In the lean-rate gyro of a riderless bicycle, a 74 g motor sits on top of a tilting case with its centre about 73 mm above the tilt axis, and this piece must balance it from below and close the case's open lower end. The case ends there in a neck 46 mm in diameter and 14 mm long, whose end face lies 56 mm below the axis and has two M3 threads, 18 mm fore and aft of its centre. A fixed plate lies 65.5 mm below the axis, the case tilts 10° each way, and the machine accelerates at up to 2.7 m/s²; one is needed a year.

The motor's moment is 74 g × 73 mm = 5.4 kg mm. Left unbalanced, hard acceleration would tilt the case with 0.0054 × 2.7 = 0.015 N m, and the gyro would report a rate of lean that is not there.

There is little depth below the neck, so the mass goes round it. The piece is a steel cup: a 2 mm floor closes the end, and a rim 58 mm in outside diameter reaches 8 mm back over the neck. It weighs 102 g with its centre about 54 mm from the axis, which gives 5.5 kg mm. Aluminium would give about a third of that in the same space.

At 10° of tilt the cup's edge comes down to about 62 mm below the axis, so it stays about 3 mm off the plate.

It is turned from free-cutting bar. The 46.2 mm recess centres it on the neck, and two 3.4 mm holes take the screws. Skimming the floor or rim can trim the balance.

The model, in CadQuery:

```python
"""Counterweight, drawn upside down: z = 0 is the neck's end face, 56 mm below the tilt axis, and z points down, away from that axis."""

import cadquery as cq

SIDES = (-1, 1)
CLEAR = {2: 2.4, 3: 3.4, 4: 4.5, 5: 5.5, 6: 6.6, 8: 9, 10: 10.5}
NECK_R = 23
GYRO_MOTOR_SCREW = 18
COUNTERWEIGHT_D, COUNTERWEIGHT_RIM, COUNTERWEIGHT_FLOOR = 58, 8, 2

# Caps the case's lower neck, and balances the motor on top of the case about the tilt axis
r, seat = COUNTERWEIGHT_D / 2, NECK_R + 0.1
result = (
    cq.Workplane("XY", origin=(0, 0, -COUNTERWEIGHT_RIM))
    .circle(r)
    .extrude(COUNTERWEIGHT_RIM + COUNTERWEIGHT_FLOOR)
    .faces("<Z")
    .workplane(origin=(0, 0, 0))
    .circle(seat)
    .cutBlind(-COUNTERWEIGHT_RIM)
    .faces("<Z or >Z")
    .edges()
    .chamfer(0.5)
    .faces(">Z")
    .workplane(origin=(0, 0, 0))
    .pushPoints([(0, end * GYRO_MOTOR_SCREW) for end in SIDES])
    .hole(CLEAR[3])
)
```
